The bridge of our measuring machine is a granite beam, and this is the cover over its top. Zero is the top front edge of the stone, at mid-length. Back and up are positive.

The cover rests on three standoffs, 45 mm high and 105 mm back, at mid-length and 350 mm to each side. At the ends it screws to end caps at ±700 mm, 65 mm forward and 100 mm back. All threads are M4, and the caps' outer faces are at ±712 mm.

In front, a bellows runs the whole length, 72 to 97 mm forward, with its upper edge at 41 mm. The cover must hide that edge down to 21.5 mm. Behind, it must end 129 mm back, where cables rise through a slot. An arm on the carriage passes over at 56 mm and goes down through the slot, 133 mm back, between the cover and the cables. The carriage's head plate passes in front, 105 mm forward.

A guide for the bellows, 1364 mm long, is spot-welded under the cover, 55 to 67 mm forward. Near the right end the motor's 220 V cable passes under the cover, which must therefore be earthed. The end caps are earthed already.

People see it and wipe it. One per machine, 40 a year.

A long, light cover that people touch suits folded sheet: DC01, 1.5 mm thick, laser-cut and powder coated. It is 1424 mm long and 229 mm deep, with its top 46.5 mm above the stone, so the arm clears it by 9.5 mm. Its front, 100 mm forward, clears the head plate by 5 mm.

The front folds down 25 mm. That hides the bellows' edge and stiffens the cover where nothing supports it.

At the rear a 12 mm lip turns down along the cable slot. It stiffens the free edge. The cables don't meet it, as the arm comes down between them and the lip, 4 mm behind the lip. The lip stops 520 mm from the middle, well short of the end caps.

Holes are 5.5 mm for M4, which takes up the scatter of standoffs set in stone. Cut edges are broken 0.3 mm before coating, for the hands that wipe it. The bellows' guide is welded on before coating too. The coat is masked under the heads of the four end screws, which earth the cover to the end caps.

CAD program (CadQuery, mm):

```python
"""Beam top. The part's origin is the middle of the whole casing round the beam, 55 mm behind the brief's zero and 117.5 mm below it.
The constants are in the machine's frame, where the brief's zero is at (0, -360, 1570)."""

import cadquery as cq

EDGE_BREAK = 0.3  # brushed on the cut edges before the powder goes on
SET_BACK = 0.5  # of a cut edge from the start of the bend beside it
BEAM_L = 1380
BEAM_H = 260
BEAM_Z = 1440
BEAM_LOW = BEAM_Z - BEAM_H / 2
BEAM_TOP = BEAM_Z + BEAM_H / 2
COVER_T = 1.5
BEAM_STANDOFF = 20
HOOD_FRONT, HOOD_BACK, HOOD_FRAME, END_CAP_T = -460, -150, 25, 2
LOW_STANDOFF, TOP_STANDOFF, STANDOFF_X, STANDOFF_Y = 20, 45, (-350, 0, 350), -255  # they carry the long covers between the end caps
HOOD_LOW, HOOD_TOP = BEAM_LOW - LOW_STANDOFF - COVER_T, BEAM_TOP + TOP_STANDOFF + COVER_T
HOOD_X = BEAM_L / 2 + BEAM_STANDOFF + END_CAP_T
HOOD_SLOT = (-231, -196)
SIDES = (1, -1)

HOOD_MID_Y = (HOOD_FRONT + HOOD_BACK) / 2
HOOD_SCREW_X = HOOD_X - 12
HOOD_SCREWS = [(s * HOOD_SCREW_X, y - HOOD_MID_Y) for s in SIDES for y in (-425, -260)]
MID_SCREWS = [(x, STANDOFF_Y - HOOD_MID_Y) for x in STANDOFF_X]

HOOD_Y, HOOD_Z = (HOOD_BACK - HOOD_FRONT) / 2, (HOOD_TOP - HOOD_LOW) / 2  # half sizes of the whole casing round the beam, about its middle

edge = HOOD_SLOT[0] - HOOD_MID_Y
bend_r = 2 * COVER_T  # outside; one thickness inside
lip_cut = edge - bend_r - SET_BACK
lip_x = 520


def is_cut_edge(e):
    """The cut edges on both skins of the sheet, without the bend lines and the short edges across the thickness."""
    if abs(e.Length() - COVER_T) < 0.01:
        return False
    center = e.Center()
    along_x = e.BoundingBox().xlen > 1
    return not along_x or center.z < HOOD_Z - bend_r - 1 or abs(center.y - lip_cut) < 0.01


# the folded sheet
cover = (
    cq.Workplane("YZ")
    .workplane(offset=-HOOD_X)
    .moveTo(edge, HOOD_Z - 12)
    .lineTo(edge, HOOD_Z - bend_r)
    .tangentArcPoint((-bend_r, bend_r))
    .lineTo(-HOOD_Y + bend_r, HOOD_Z)
    .tangentArcPoint((-bend_r, -bend_r))
    .lineTo(-HOOD_Y, HOOD_Z - HOOD_FRAME)
    .lineTo(-HOOD_Y + COVER_T, HOOD_Z - HOOD_FRAME)
    .lineTo(-HOOD_Y + COVER_T, HOOD_Z - bend_r)
    .tangentArcPoint((COVER_T, COVER_T))
    .lineTo(edge - bend_r, HOOD_Z - COVER_T)
    .tangentArcPoint((COVER_T, -COVER_T))
    .lineTo(edge - COVER_T, HOOD_Z - 12)
    .close()
    .extrude(2 * HOOD_X)
)

# the lip ends short of the end caps and of the motor's cables
cover = cover.cut(
    cq.Workplane("XY")
    .pushPoints([(s * (lip_x + HOOD_X) / 2, (lip_cut + edge) / 2) for s in SIDES])
    .rect(HOOD_X - lip_x, edge - lip_cut)
    .extrude(HOOD_Z)
)

cover = cover.edges().filter(is_cut_edge).chamfer(EDGE_BREAK)

# clearance holes for the screws
result = cover.cut(
    cq.Workplane("XY", origin=(0, 0, HOOD_Z))
    .pushPoints(HOOD_SCREWS + MID_SCREWS)
    .circle(5.5 / 2)
    .extrude(-COVER_T)
)
```
